Under each end of a printer stand's top board, a rail joins the tops of a front and a back leg. The legs are 15 mm square steel tube with facing sides 270 mm apart, and the rail's upper face must be flush with their ends so that the board lies flat on all three. Taking the middle of the span as y = 0, two M6 bolts with 11 mm heads come up through the rail at y = -100 and +100 mm and pull the board down with 830 N each. The rail carries up to 343 N spread along it, when a small, heavy printer stands right over it, and a sideways shove on the stand twists it with 3.2 N m at each bolt. It's used indoors, and 60,000 are needed a year.

Twist calls for a closed section, and the steel legs call for something that welds to them. I use S235 square tube, 15 x 15 x 1.2 mm, sawn square to 270 mm for plain butt welds. It is as wide as the legs and lies flush with them.

As a simply supported beam it sees 343 x 270 / 8 = 11,600 N mm at mid-span, or about 43 MPa. The twist adds about 7 MPa of shear in the full walls.

Two 7 mm holes go through both walls at y = ±100 mm. They leave 1 mm of play for the bolts, and the 12 mm flat seats the 11 mm heads. The holes' centres are 35 mm from the ends, well away from the weld beads, and they let hot air out during welding. Their symmetry means that the rail can be turned end for end or upside down.

The welds go below and at the sides, never on top where the board seats. The rail is powder coated with the frame.

The part in OpenSCAD (millimetres):

```openscad
// Upper rail.

$fn = 96;

tube_w = 15;
tube_r = 1.5;
wall = 1.2;
rail_l = 270;
top_bolt_pitch = 200;
clear_d = 7;  // M6 clearance, coarse series
eps = 0.01;

module rounded_square(size, r) {
    offset(r) offset(delta = -r) square(size, center = true);
}

// Square tube along Y, about its middle.
module tube(length) {
    rotate([90, 0, 0])
        difference() {
            linear_extrude(length, center = true)
                rounded_square(tube_w, tube_r);
            linear_extrude(length + 2 * eps, center = true)
                rounded_square(tube_w - 2 * wall, tube_r - wall);
        }
}

module bolt_holes() {
    for (y = [-1, 1] * top_bolt_pitch / 2)
        translate([0, y, 0])
            cylinder(h = 2 * tube_w, d = clear_d, center = true);
}

difference() {
    tube(rail_l);
    bolt_holes();
}
```
